A pH electrode must stay wet between titrations. Give it a vessel that hangs in the arm of the stand. Datum: vessel axis, z = 0 on the arm's top.

The arm has a 16.3 hole, 10 deep, slightly drafted. Three ribs at its lower end leave a circle of 15.67. The vessel should hold there by light friction and lift out for refilling.

The electrode has a 12 mm shaft that reaches 98 below its joint's upper edge, full width to 86. The joint is a 1:10 taper, 20 long, 14.5 at the top. Its 16 mm head begins 15 above that edge.

Below the arm, keep within 22 mm across. At z −92 the stand's base passes 8.5 from the axis, and the deck lies at −117. Filled with salt solution. 2,500 a year.

This is a long, thin tube with a floor, so I mould it in polypropylene and give its outside 0.5° of draft. It is 16 mm across at the arm and 14.3 at the foot, 97 mm down, which clears the base and stays 20 above the deck. Ten millimetres down it measures 15.83, so the ribs press it by 0.08 each.

A 19 mm collar rests on the arm and rises 19 as a funnel for the electrode. At its foot the bore narrows to 13.6. There the electrode's taper comes to rest and closes the vessel, so the solution dries slowly and the glass never stands on the floor: the tip hangs about 8 mm above it. The electrode's head stays above the collar.

The walls are about 1.2 mm at the arm and thin to 0.9 at the foot. That leaves 0.35 a side at the end of the full shaft, and still keeps the filling small. A 1.2 wall all the way down would leave only 0.1 there, which is too tight for glass: a shaft 0.2 thick in a bore moulded 0.1 narrow would jam about 5 mm before the taper rests, and the vessel would stay open. In the wider bore the same pair has 0.2 a side to spare. The core's draft is only 0.33°, so I have the core polished lengthwise to let the tube go.

The part in FreeCAD (millimetres):

```python
"""Parking sleeve. Keeps an electrode wet between titrations."""

import math
import FreeCAD as App
import Part
from FreeCAD import Vector

DRAFT = 1
DEEP_DRAFT = 0.5
PARK_D = 16
PARK_COLLAR = (19, 19)
PARK_DROP = 97


def lean(height, angle=DRAFT):
    """How far a drafted wall moves in over its height."""
    return abs(height) * math.tan(math.radians(angle))


def turned(profile):
    """Feature: a profile of (radius, z) revolved about z."""
    points = [Vector(x, 0, z) for x, z in profile]
    face = Part.Face(Part.makePolygon(points + points[:1]))
    return face.revolve(Vector(0, 0, 0), Vector(0, 0, 1), 360)


r, (collar, high), low = PARK_D / 2, PARK_COLLAR, -PARK_DROP
end = r - lean(low, DEEP_DRAFT)
sleeve = turned([(0, low), (end, low), (r, 0), (collar / 2 - 0.2, 0), (collar / 2, high), (0, high)])
sleeve = sleeve.makeFillet(5, [e for e in sleeve.Edges if abs(e.CenterOfMass.z - low) < 0.01])
# The wall thins toward the foot, to leave the electrode's shaft 0.35 a side; the core has 0.33 degrees of draft, and is polished lengthwise
sleeve = sleeve.cut(turned([(0, low + 1.3), (end - 4, low + 1.3), (end - 0.9, low + 4.5), (r - 1.2, 1.5), (collar / 2 - 1.6, 2.5), (collar / 2 - 1.3, high), (0, high)]))

result = sleeve
Part.show(result)
```
